The front of our filter cabinet's folded body is open between two jambs, 652 mm apart. Design the member that bridges them at the top.

Measure from the body's front face, its top face and its centre line. The member continues the body's top flange, which reaches 30 mm back. A sponge gasket lies on it from 5 to 30 mm back. Three M8 weld nuts with 10.4 mm pilots sit under it, 17 mm back, at 0 and ±260 mm.

The door's sponge seal needs a straight edge to press on, 12 mm ahead of the front face and 27.5 to 30 mm below the top. Allow 100 N of seal push, spread along the span. Oil mist must not pass.

The same piece, turned over, serves the body above, where M8 bolts pass through it. We need 800 a year.

Three faces are wanted at three places: a level flange for the gasket, an upright to close the front, and a forward edge for the door seal. One strip with two bends gives all of them, so there is no seam for mist to find between them.

I use 2.5 mm S235, laser-cut and folded to a stepped section. The flange is 30 mm deep, the upright 30 mm high, and the lip stands 12 mm forward. Inside bend radii are 2.5 mm. At 652 mm long it fits between the jambs and is welded to them.

Three 10.5 mm holes locate the weld nuts' pilots. In the turned-over position an M8 bolt passes the same holes, and its flanged head covers them.

The seal's push is small: 100 N over the span gives 100 x 652 / 8 = 8,150 N mm, or 25 MPa at the middle hole if the flange alone carried it.

The part in CadQuery (millimetres):

```python
"""Front angle."""

import cadquery as cq

WALL = 2.5
HALF = 356
FLANGE = 30
OPENING = HALF - FLANGE
FLANGE_BOLT_AT = 339
FLANGE_BOLT_PITCH = 260
DOOR_FACE = 377
SEAL_SET = 6.5
LIP_OUT = DOOR_FACE - WALL - SEAL_SET - HALF
WELD_NUT_HOLE = 10.5
FLANGE_HOLES = [(FLANGE_BOLT_AT, k * FLANGE_BOLT_PITCH) for k in (-1, 0, 1)]


def cross_member(height):
    """An angle from jamb to jamb, which carries the module's flange and the doorway's lip across the front."""
    return (
        cq.Workplane("XZ")
        .moveTo(LIP_OUT, WALL - height)
        .lineTo(WALL, WALL - height)
        .tangentArcPoint((0, 2 * WALL - height), relative=False)
        .lineTo(0, -2 * WALL)
        .tangentArcPoint((-2 * WALL, 0), relative=False)
        .lineTo(-FLANGE, 0)
        .lineTo(-FLANGE, -WALL)
        .lineTo(-2 * WALL, -WALL)
        .tangentArcPoint((-WALL, -2 * WALL), relative=False)
        .lineTo(-WALL, 2 * WALL - height)
        .tangentArcPoint((WALL, -height), relative=False)
        .lineTo(LIP_OUT, -height)
        .close()
        .extrude(OPENING, both=True)
    )


angle = (
    cross_member(FLANGE)
    .copyWorkplane(cq.Workplane("XY"))
    .pushPoints([(x - HALF, y) for x, y in FLANGE_HOLES])
    .hole(WELD_NUT_HOLE)
)

result = angle
```
